- Job: right side of a benchtop filler's cabinet; it carries the nozzle bracket. 400 a year.
- Datum: x from the cabinet's middle, y back from its front, z up from the bench. Outer face at x 107.5.
- Shell (1.2 mm sheet, welded on): front at y 0 up to z 140, then leaning back 25° from upright, top at z 295. The wall fits under its edge.
- Base plate: top at z 15, M4 screws from below at x 97.5, y 60, 140 and 400.
- Rear cover: inner face at y 428.8, M4 screws at x 97.5, z 45, 155 and 265.
- Bracket: M5 screws at y 82 and 398, z 131.5 and 212.5, into threaded strips welded inside the wall; about 3 kg.
- A power supply inside reaches x 88 from y 170 to 385. The cabinet is lowered over it while 5 mm to the left.
- Splashed and wiped daily.

The wall closes one side and gives base and rear cover something to screw to. At 400 a year I laser cut and bend it from 1.2 mm 304, which welds to the shell and stands wiping.

Its outline follows the inside of the shell, with 1.5 mm corners to suit the bends. The bottom and rear edges turn in 18 mm, and 5.4 mm holes there take M4 clinch nuts, since 1.2 mm sheet is too thin to tap. A 1 mm relief keeps the two bends apart at the corner.

A full flange ends at x 89.5. Shifted 5 mm left during assembly, it would reach 84.5 and hit the supply at 88. So I cut it back to x 95.5 from y 165 to 390, which leaves 2.5 mm. The screws at y 140 and 400 keep the full width.

Four 5.5 mm holes pass the bracket's screws.

The model, in CadQuery:

```python
"""Right wall."""

from math import radians, sqrt, tan
import cadquery as cq

CLEAR = {3: 3.4, 4: 4.5, 5: 5.5, 6: 6.6}
CLINCH = {3: (4.2, 6.3, 1.5), 4: (5.4, 7.9, 2), 6: (8.7, 11, 4)}  # shank, body, height
WIDTH, DEPTH = 215, 430
BOTTOM_Z, KNEE_Z, TOP_Z = 15, 140, 295
LEAN = 25  # of the control face, from upright
SHEET, BEND_R = 1.2, 1.5
SIDE_X = WIDTH / 2
BROW_Y = (TOP_Z - KNEE_Z) * tan(radians(LEAN))
BACK_Y = DEPTH - SHEET
FLANGE = 18  # the walls turn in at the bottom and at the rear
RELIEF = 1
FLANGE_X = SIDE_X - 10
BASE_SCREWS = [(FLANGE_X, y) for y in (60, 140, 400)]
REAR_SCREWS = [(FLANGE_X, z) for z in (45, 155, 265)]
BRACKET_Y = 240
PLATE_Z = 172
PLATE_SCREWS = [(x, y) for x in (-158, 158) for y in (-40.5, 40.5)]
FLANGE_CUT = (6, 225)
SUPPLY_AT = (73, 277.5)

BEND = SHEET + BEND_R
BRACKET_SCREWS = [(BRACKET_Y + along, PLATE_Z + up) for along, up in PLATE_SCREWS]


def folded(plane, face, way):
    """The section of a flange and its bend; face is its outside, way points to the wall."""
    tip, x, v = SIDE_X - FLANGE, SIDE_X - BEND, face + way * BEND
    diagonal = sqrt(0.5)
    return (
        plane.moveTo(tip, face)
        .lineTo(x, face)
        .threePointArc((x + BEND * diagonal, v - way * BEND * diagonal), (SIDE_X, v))
        .lineTo(SIDE_X - SHEET, v)
        .threePointArc((x + BEND_R * diagonal, v - way * BEND_R * diagonal), (x, face + way * SHEET))
        .lineTo(tip, face + way * SHEET)
        .close()
    )


# A side wall that lies under the shell's edge, with flanges at the bottom and at the rear
knee = KNEE_Z - SHEET * tan(radians(LEAN / 2))
brow = BROW_Y + SHEET * tan(radians(45 - LEAN / 2))
low, back, top = BOTTOM_Z + BEND, BACK_Y - BEND, TOP_Z - SHEET

wall = (
    cq.Workplane("YZ", origin=(SIDE_X, 0, 0))
    .polyline([(SHEET, low), (back - RELIEF, low), (back - RELIEF, low + RELIEF), (back, low + RELIEF),
               (back, top), (brow, top), (SHEET, knee)])
    .close()
    .extrude(-SHEET)
    .edges("|X")
    .filter(lambda e: e.Center().y < DEPTH / 2 and e.Center().z > low + 1)
    .fillet(BEND_R)
)
bottom_flange = folded(cq.Workplane("XZ", origin=(0, SHEET, 0)), BOTTOM_Z, 1).extrude(-(back - RELIEF - SHEET))
rear_flange = folded(cq.Workplane("XY", origin=(0, 0, low + RELIEF)), BACK_Y, -1).extrude(top - low - RELIEF)

base_holes = (
    cq.Workplane("XY", origin=(0, 0, BOTTOM_Z))
    .pushPoints(BASE_SCREWS)
    .circle(CLINCH[4][0] / 2)
    .extrude(SHEET)
)
rear_holes = (
    cq.Workplane("XZ", origin=(0, BACK_Y, 0))
    .pushPoints(REAR_SCREWS)
    .circle(CLINCH[4][0] / 2)
    .extrude(SHEET)
)
supply_cut = (
    cq.Workplane("XY", origin=(SIDE_X - FLANGE, SUPPLY_AT[1], BOTTOM_Z))
    .rect(2 * FLANGE_CUT[0], FLANGE_CUT[1])
    .extrude(SHEET)
    .edges("|Z")
    .fillet(3)
)
bracket_holes = (
    cq.Workplane("YZ", origin=(SIDE_X, 0, 0))
    .pushPoints(BRACKET_SCREWS)
    .circle(CLEAR[5] / 2)
    .extrude(-SHEET)
)

result = (
    wall.union(bottom_flange)
    .union(rear_flange)
    .cut(base_holes)
    .cut(rear_holes)
    .cut(supply_cut)
    .cut(bracket_holes)
)
```
